The front shell of a digital dial indicator carries display, keys and battery drawer, and keeps coolant out. 50,000 a year. Datum: centre of the circuit board's front face; x along the spindle, z to the user.

Board: 52.5 mm, 1.7 mm screws at (±21.2, ±7.5); 2.2 mm frame screws at (±19.5, ±12.3). Frame: 58 mm across, joint at z = −4, 51 × 1 mm O-ring on a 51.3 mm step; 8 mm spindle guides leave both ends at z = −6. Display glass: 23 × 41 × 1.5 mm, centre (3.5, 0), front at z = 7.2. Connector strip from glass to board: 2.8 × 41 mm, centre (13.6, 0). Keys: 4.6 mm at (−14.5, ±16), 8.6 × 4.8 mm at (−18, 0), flanges 1.3 mm wider all round. Lens: 28 × 53.6 × 0.5 mm. Drawer from +y: tray 22.2 × 4 mm from z = 0.2, front 35 × 8.3 mm; a 0.8 mm foam gasket, glued round the slot on the recess's floor, seals it. Side push: 100 N.

One ABS moulding can hold all these places: the core forms the inside, and a single slide on the +y side forms the drawer's recess and slot.

The face is 1.8 mm thick, and 1.3 mm under the lens. Its 18 × 39 mm window leaves a border for the glass to rest on, inside a ribbed pocket. Screw bosses hang 7.2 mm from the ceiling, so the board lies on them at z = 0. Their pilots are 1.8 and 1.4 mm, for thread-forming screws.

Each key hole has 0.15 mm play. Behind it a collar 1.5 mm high grips the flange by 0.1 mm, so the key stays sealed while it moves.

Two guides, 22.3 mm apart, steer the drawer's tray, and their inner ends give its barbs something to catch. The bore squeezes the O-ring into a gap of about 0.75 mm. At both ends of the spindle a tongue about 14 mm wide reaches down to z = −6, so shell and frame each close half of the opening.

CAD program (FreeCAD, mm):

```python
"""Shell. Here z = 0 lies 16 mm behind the board's front face, so z is 16 more than in the brief."""

import math

import FreeCAD as App
import Part
from FreeCAD import Vector

CASE_R = 29
FACE_Z = 25
CROWN_R, CROWN_DROP = 27.3, 0.4
SEAM_Z = 12
AXIS_Z = 10
BOSS_D, BOSS_END = 10.5, 29.8  # round the spindle, half on the shell and half on the frame
BLEND_D, BLEND_X, BLEND_R = 14, 27.8, 3
TONGUE_W = 15
THROAT_D = 8.3  # inside the bosses
SCALLOP_R, SCALLOP_DEPTH, SCALLOP_TILT = 4.5, 0.5, 4.5
SCALLOP_STARTS, SCALLOP_PITCH, SCALLOP_COUNT = (143, 308), 21, 5
DRAFT = 1
FINE_DRAFT = 0.6
WINDOW_X, WINDOW_W, WINDOW_L = 2, 18, 39
LENS_W, LENS_R, LENS_SIDE_R, LENS_T = 28, 26.8, 120, 0.5
BADGE_X0, BADGE_X1, BADGE_R, BADGE_H = 16.7, 25.2, 17, 0.2
ROUND_KEY_D, ROUND_KEY_X, ROUND_KEY_Y = 4.6, -14.5, 16
POWER_KEY_L, POWER_KEY_W, POWER_KEY_X = 8.6, 4.8, -18
KEY_PLAY = 0.15
KEYPAD_H, KEYPAD_R = 0.3, 26.5
KEYPAD_EDGE = [(-12.6, 0), (-13.5, 2.4), (-15.7, 7.3), (-14.1, 11.6), (-11.9, 14), (-11.5, 17.3), (-14.3, 19.4), (-19.5, 19)]
KEY_SPOTS = [(ROUND_KEY_X, ROUND_KEY_Y), (POWER_KEY_X, 0), (ROUND_KEY_X, -ROUND_KEY_Y)]
ROOM_R, CEILING_Z, RIB_T = 26.45, 23.2, 1.2
CASE_SCREW_X, CASE_SCREW_Y = 19.5, 12.3
BOARD_SCREW_X = 21.2
BOARD_SCREW_Y = 7.5
GLASS_W, GLASS_L, GLASS_T, GLASS_LEDGE = 20, 41, 1.5, 3
KEY_FLANGE = 1.3
COLLAR_T, COLLAR_H, COLLAR_GRIP = 1.1, 1.5, 0.1  # round each key's lip, which so stays sealed while the key is down
RECESS_ANGLE, RECESS_R, RECESS_Z0, RECESS_Z1 = 49, 27.4, 13.5, 22
DRAWER_PLAY, SIDE_PLAY = 0.2, 0.05  # the draft adds 0.07 to the play at each side
MOUTH_Y, MOUTH_ANGLE, ROOF_RIB_X = 23.7, 35, 2
CELL_T = 3.2
CELL_Z = 17
TRAY_W = 22.2
TRAY_T = 0.8
NOSE_GUIDE_Y, NOSE_GUIDE_L = 8, 6
CATCH_Y = 20.7
BOARD_Z = 15
BOARD_T = 1
BOARD_TOP = BOARD_Z + BOARD_T
GLASS_X0, GLASS_X1 = WINDOW_X - GLASS_W / 2, WINDOW_X + GLASS_W / 2 + GLASS_LEDGE
TRAY_Z0, TRAY_Z1 = CELL_Z - TRAY_T, CELL_Z + CELL_T
ROOF_Z, GUIDE_X = TRAY_Z1 + DRAWER_PLAY, TRAY_W / 2 + SIDE_PLAY
CASE_SCREWS = [(i * CASE_SCREW_X, k * CASE_SCREW_Y) for i in (1, -1) for k in (1, -1)]
BOARD_SCREWS = [(i * BOARD_SCREW_X, k * BOARD_SCREW_Y) for i in (1, -1) for k in (1, -1)]
ORIGIN, X_AXIS, Y_AXIS, Z_AXIS = Vector(0, 0, 0), Vector(1, 0, 0), Vector(0, 1, 0), Vector(0, 0, 1)


def lean(height, angle):
    return height * math.tan(math.radians(angle))


def level(points, z):
    return [Vector(x, y, z) for x, y in points]


def polygon(points):
    return Part.Face(Part.makePolygon(points + points[:1]))


def upright_edges(shape):
    return [e for e in shape.Edges if e.BoundBox.ZLength > 0.1]


def circle(radius):
    return Part.Wire([Part.makeCircle(radius, Vector(0, 0, CEILING_Z))])


def rectangle(x, y, width, length):
    x0, x1, y0, y1 = x - width / 2, x + width / 2, y - length / 2, y + length / 2
    return Part.makePolygon(level([(x0, y0), (x1, y0), (x1, y1), (x0, y1), (x0, y0)], CEILING_Z))


def slot(length, width):
    x, r = (length - width) / 2, width / 2
    a, b, c, d, e, f = level([(x, r), (x + r, 0), (x, -r), (-x, -r), (-x - r, 0), (-x, r)], CEILING_Z)
    return Part.Wire([
        Part.Arc(a, b, c).toShape(),
        Part.makeLine(c, d),
        Part.Arc(d, e, f).toShape(),
        Part.makeLine(f, a),
    ])


def spokes(wire, spots, shift=0):
    """The wire at each spot, turned to point away from the centre of the case."""
    return [
        wire.translated(Vector(math.hypot(x, y) + shift, 0, 0)).rotated(
            ORIGIN, Z_AXIS, math.degrees(math.atan2(y, x))
        )
        for x, y in spots
    ]


def drafted(outlines, height, draft=FINE_DRAFT):
    """Extrudes each wire of outlines(margin) with a draft that keeps its corners sharp."""
    ends = outlines(-lean(abs(height), draft))
    return [
        Part.makeLoft([wire, end.translated(Vector(0, 0, height))], True, True)
        for wire, end in zip(outlines(0), ends)
    ]


def radial_slots(spots, width, length, margin):
    """The ties to the wall of a boss at each spot."""
    return spokes(slot(length + width + 2 * margin, width + 2 * margin), spots, length / 2)


def tongue():
    """The shell's wall reaches down to the spindle's axis at both ends of it."""
    top, bottom = TONGUE_W / 2, TONGUE_W / 2 - lean(8, 5)
    outline = [(-bottom, AXIS_Z), (bottom, AXIS_Z), (top, AXIS_Z + 8), (-top, AXIS_Z + 8)]
    return polygon([Vector(-60, y, z) for y, z in outline]).extrude(Vector(120, 0, 0))


def left_arc(start, end, radius):
    """An arc that bulges to the left of the way from start to end."""
    chord = end - start
    sagitta = radius - math.sqrt(radius**2 - (chord.Length / 2) ** 2)
    left = Vector(-chord.y, chord.x, 0) * (sagitta / chord.Length)
    return Part.Arc(start, (start + end) * 0.5 + left, end).toShape()


def half_bosses():
    """The front halves of the bosses round the spindle, blended into the case."""
    a, b, c, d, e, f = level(
        [
            (-BOSS_END, 0),
            (BOSS_END, 0),
            (BOSS_END, BOSS_D / 2),
            (BLEND_X, BLEND_D / 2),
            (-BLEND_X, BLEND_D / 2),
            (-BOSS_END, BOSS_D / 2),
        ],
        AXIS_Z,
    )
    outline = Part.Wire(
        Part.makePolygon([f, a, b, c]).Edges
        + [left_arc(c, d, BLEND_R), Part.makeLine(d, e), left_arc(e, f, BLEND_R)]
    )
    blended = Part.Face(outline).revolve(Vector(0, 0, AXIS_Z), X_AXIS, 360)
    top = BOSS_END - lean(BOSS_D, DRAFT)
    ends = [(-BOSS_END, AXIS_Z), (BOSS_END, AXIS_Z), (top, AXIS_Z + BOSS_D), (-top, AXIS_Z + BOSS_D)]
    block = polygon([Vector(x, -BOSS_D, z) for x, z in ends]).extrude(Vector(0, 2 * BOSS_D, 0))
    return block.common(blended)


def key_outlines(margin):
    power_key = slot(POWER_KEY_L + 2 * margin, POWER_KEY_W + 2 * margin)
    return spokes(circle(ROUND_KEY_D / 2 + margin), KEY_SPOTS[::2]) + [
        power_key.translated(Vector(POWER_KEY_X, 0, 0))
    ]


def lens_recess(play):
    recess = Part.makeCylinder(LENS_R + play, LENS_T, Vector(0, 0, FACE_Z - LENS_T))
    for side in (1, -1):
        centre = Vector(WINDOW_X + side * (LENS_W / 2 - LENS_SIDE_R), 0, FACE_Z - LENS_T)
        # a quarter turn keeps the seam off the recess
        recess = recess.common(Part.makeCylinder(LENS_SIDE_R + play, LENS_T, centre).rotated(centre, Z_AXIS, 90))
    corners = [e for e in upright_edges(recess) if abs(e.CenterOfMass.y) > 10]
    return recess.makeFillet(3 + play, corners)


def drawer_opening():
    """The recess for the drawer's front, with room for a fingernail at each end, and the flared slot behind it."""
    height = RECESS_Z1 - RECESS_Z0
    recess = (
        polygon(level([(0, 0), (lean(60, RECESS_ANGLE), 60), (-lean(60, RECESS_ANGLE), 60)], RECESS_Z0))
        .extrude(Vector(0, 0, height))
        .cut(Part.makeCylinder(RECESS_R, height, Vector(0, 0, RECESS_Z0)))
    )
    mouth_x = GUIDE_X + lean(6, MOUTH_ANGLE)
    mouth = [(-GUIDE_X, MOUTH_Y), (GUIDE_X, MOUTH_Y), (mouth_x, MOUTH_Y + 6), (-mouth_x, MOUTH_Y + 6)]
    return recess.fuse(polygon(level(mouth, BOARD_TOP)).extrude(Vector(0, 0, ROOF_Z - BOARD_TOP)))


def shell_room():
    height = CEILING_Z - AXIS_Z
    room = Part.makeCone(ROOM_R, ROOM_R - lean(height, FINE_DRAFT), height, Vector(0, 0, AXIS_Z))
    room = room.makeFillet(0.6, [e for e in room.Edges if e.BoundBox.ZMin > AXIS_Z + 1])
    # the seam goes behind the tie of a screw boss
    room = room.rotated(ORIGIN, Z_AXIS, math.degrees(math.atan2(BOARD_SCREW_Y, BOARD_SCREW_X)))
    lead = [  # leads the O-ring in
        (0, AXIS_Z),
        (ROOM_R + 0.35, AXIS_Z),
        (ROOM_R + 0.3, SEAM_Z + 0.1),
        (ROOM_R - 0.1, SEAM_Z + 1.3),
        (0, SEAM_Z + 1.3),
    ]
    return room.fuse(polygon([Vector(x, 0, z) for x, z in lead]).revolve(ORIGIN, Z_AXIS, 360))


rim_z = FACE_Z - CROWN_DROP
rim_r = CASE_R - lean(rim_z - SEAM_Z, DRAFT)
under_seam = Part.makeCylinder(BOSS_END + 1, SEAM_Z).cut(tongue())

# raised round the keys, fading toward the rim
keypad_points = level([(x, -y) for x, y in KEYPAD_EDGE[:0:-1]] + KEYPAD_EDGE, FACE_Z)
keypad_edge = Part.BSplineCurve()
keypad_edge.interpolate(keypad_points)
keypad_rim = Part.Arc(keypad_points[-1], Vector(-CROWN_R, 0, FACE_Z), keypad_points[0])
keypad = (
    Part.Face(Part.Wire([keypad_edge.toShape(), keypad_rim.toShape()]))
    .extrude(Vector(0, 0, KEYPAD_H))
    .common(Part.makeCone(KEYPAD_R, KEYPAD_R - 2.5, KEYPAD_H, Vector(0, 0, FACE_Z)))
)

# The crown's arc is tangent to the face
crown_angle = 2 * math.atan2(CROWN_DROP, rim_r - CROWN_R)
crown_arc_r = (rim_r - CROWN_R) / math.sin(crown_angle)
crown_middle = Vector(
    CROWN_R + crown_arc_r * math.sin(crown_angle / 2),
    0,
    FACE_Z - crown_arc_r * (1 - math.cos(crown_angle / 2)),
)
profile = [
    Vector(rim_r, 0, rim_z),
    Vector(CASE_R + lean(SEAM_Z - AXIS_Z, DRAFT), 0, AXIS_Z),
    Vector(0, 0, AXIS_Z),
    Vector(0, 0, FACE_Z),
    Vector(CROWN_R, 0, FACE_Z),
]
crown = Part.Arc(profile[-1], crown_middle, profile[0]).toShape()
shell = (
    Part.Face(Part.Wire(Part.makePolygon(profile).Edges + [crown]))
    .revolve(ORIGIN, Z_AXIS, 360)
    .fuse(half_bosses())
    .cut(shell_room())
    .cut(under_seam)
    .cut(Part.makeCylinder(THROAT_D / 2, 2 * BOSS_END, Vector(BOSS_END, 0, AXIS_Z), Vector(-1, 0, 0)))
)

scallop = (
    Part.makeCylinder(SCALLOP_R, 20, Vector(0, 0, -10))
    .rotated(ORIGIN, Y_AXIS, -SCALLOP_TILT)
    .translated(Vector(rim_r + SCALLOP_R - SCALLOP_DEPTH, 0, rim_z))
)
for start in SCALLOP_STARTS:
    for i in range(SCALLOP_COUNT):
        shell = shell.cut(scallop.rotated(ORIGIN, Z_AXIS, start + i * SCALLOP_PITCH))

badge_y = math.sqrt(BADGE_R**2 - (BADGE_X0 - BADGE_X1 + BADGE_R) ** 2)
badge_points = level([(BADGE_X0, -badge_y), (BADGE_X1, 0), (BADGE_X0, badge_y)], FACE_Z)
badge = Part.Face(
    Part.Wire([Part.Arc(*badge_points).toShape(), Part.makeLine(badge_points[2], badge_points[0])])
).extrude(Vector(0, 0, BADGE_H))
badge = badge.makeFillet(1, upright_edges(badge))
window = Part.makeBox(WINDOW_W, WINDOW_L, 3, Vector(WINDOW_X - WINDOW_W / 2, -WINDOW_L / 2, CEILING_Z))
window = window.makeFillet(0.5, upright_edges(window))
shell = shell.fuse(keypad).fuse(badge).cut(lens_recess(0.1)).cut(window)
for outline in key_outlines(KEY_PLAY):
    shell = shell.cut(Part.Face(outline).extrude(Vector(0, 0, 3)))

collars = drafted(lambda margin: key_outlines(KEY_FLANGE - COLLAR_GRIP + COLLAR_T + margin), -COLLAR_H)
collars += drafted(lambda margin: radial_slots(KEY_SPOTS[::2], 4, 4.5, margin), -COLLAR_H)
lips = drafted(lambda margin: key_outlines(KEY_FLANGE - COLLAR_GRIP + margin), -COLLAR_H, -FINE_DRAFT)
shell = shell.fuse(collars[0].multiFuse(collars[1:]).cut(lips))

# Pocket for the display
pocket_x, pocket_w, pocket_l = (GLASS_X0 + GLASS_X1) / 2, GLASS_X1 - GLASS_X0 + 0.4, GLASS_L + 0.4
pocket = drafted(
    lambda margin: rectangle(pocket_x, 0, pocket_w, pocket_l).makeOffset2D(RIB_T + margin).Wires,
    -GLASS_T - 0.5,
)[0]
pocket = pocket.cut(
    drafted(
        lambda margin: [rectangle(pocket_x, 0, pocket_w + 2 * margin, pocket_l + 2 * margin)],
        -GLASS_T - 0.5,
        -FINE_DRAFT,
    )[0]
)
shell = shell.fuse(pocket)

# Walls round the connector strip, two guides whose ends catch the drawer's barbs, and one for its nose
wall_x, wall_y = pocket_x + pocket_w / 2, pocket_l / 2


def wall_outlines(margin):
    outer = RIB_T + margin
    strip = level(
        [
            (wall_x, wall_y + outer),
            (GUIDE_X + outer, wall_y + outer),
            (GUIDE_X + outer, CATCH_Y + 3.6 + margin),
            (GUIDE_X - margin, CATCH_Y + 3.6 + margin),
            (GUIDE_X - margin, wall_y - margin),
            (wall_x - margin, wall_y - margin),
            (wall_x - margin, -wall_y + margin),
            (GUIDE_X - margin, -wall_y + margin),
            (GUIDE_X - margin, -wall_y - outer),
            (wall_x, -wall_y - outer),
        ],
        CEILING_Z,
    )
    side = level([(wall_x + outer, -wall_y), (wall_x + outer, wall_y)], CEILING_Z)
    wall = Part.Wire(
        Part.makePolygon(strip).Edges
        + [
            Part.makeCircle(outer, Vector(wall_x, -wall_y, CEILING_Z), Z_AXIS, 270, 360),
            Part.makeLine(*side),
            Part.makeCircle(outer, Vector(wall_x, wall_y, CEILING_Z), Z_AXIS, 0, 90),
        ]
    )
    guide_x = -GUIDE_X - RIB_T / 2
    catch = rectangle(guide_x, CATCH_Y + 3.6 / 2, RIB_T + 2 * margin, 3.6 + 2 * margin)
    nose_guide = (
        slot(NOSE_GUIDE_L + 2 * margin, RIB_T + 2 * margin)
        .rotated(ORIGIN, Z_AXIS, 90)
        .translated(Vector(guide_x, NOSE_GUIDE_Y, 0))
    )
    return [wall, catch, nose_guide]


shell = shell.fuse(drafted(wall_outlines, TRAY_Z0 + 0.3 - CEILING_Z))

# Ribs that carry the slot's roof inward over the cell, and keep it down in its tray
roof_ribs = drafted(
    lambda margin: [
        rectangle(i * ROOF_RIB_X, (CATCH_Y + ROOM_R) / 2, 1 + 2 * margin, ROOM_R - CATCH_Y + 2 * margin)
        for i in (1, -1)
    ],
    ROOF_Z - CEILING_Z,
)
shell = shell.fuse(roof_ribs)

# Screw bosses, on which the board lies
boss_h = CEILING_Z - BOARD_TOP
for spots, boss_d, pilot_d in ((CASE_SCREWS, 4.7, 1.8), (BOARD_SCREWS, 3.7, 1.4)):
    bosses = drafted(lambda margin: spokes(circle(boss_d / 2 + margin), spots), -boss_h)
    ties = drafted(lambda margin: radial_slots(spots, 1.3, 4, margin), -boss_h)
    pilots = [
        Part.makeCone(pilot_d / 2, pilot_d / 2 - lean(boss_h, FINE_DRAFT), boss_h, Vector(x, y, BOARD_TOP))
        for x, y in spots
    ]
    shell = shell.fuse(bosses + ties).cut(pilots)

shell = shell.cut(drawer_opening())

result = shell.removeSplitter()
Part.show(result)
```
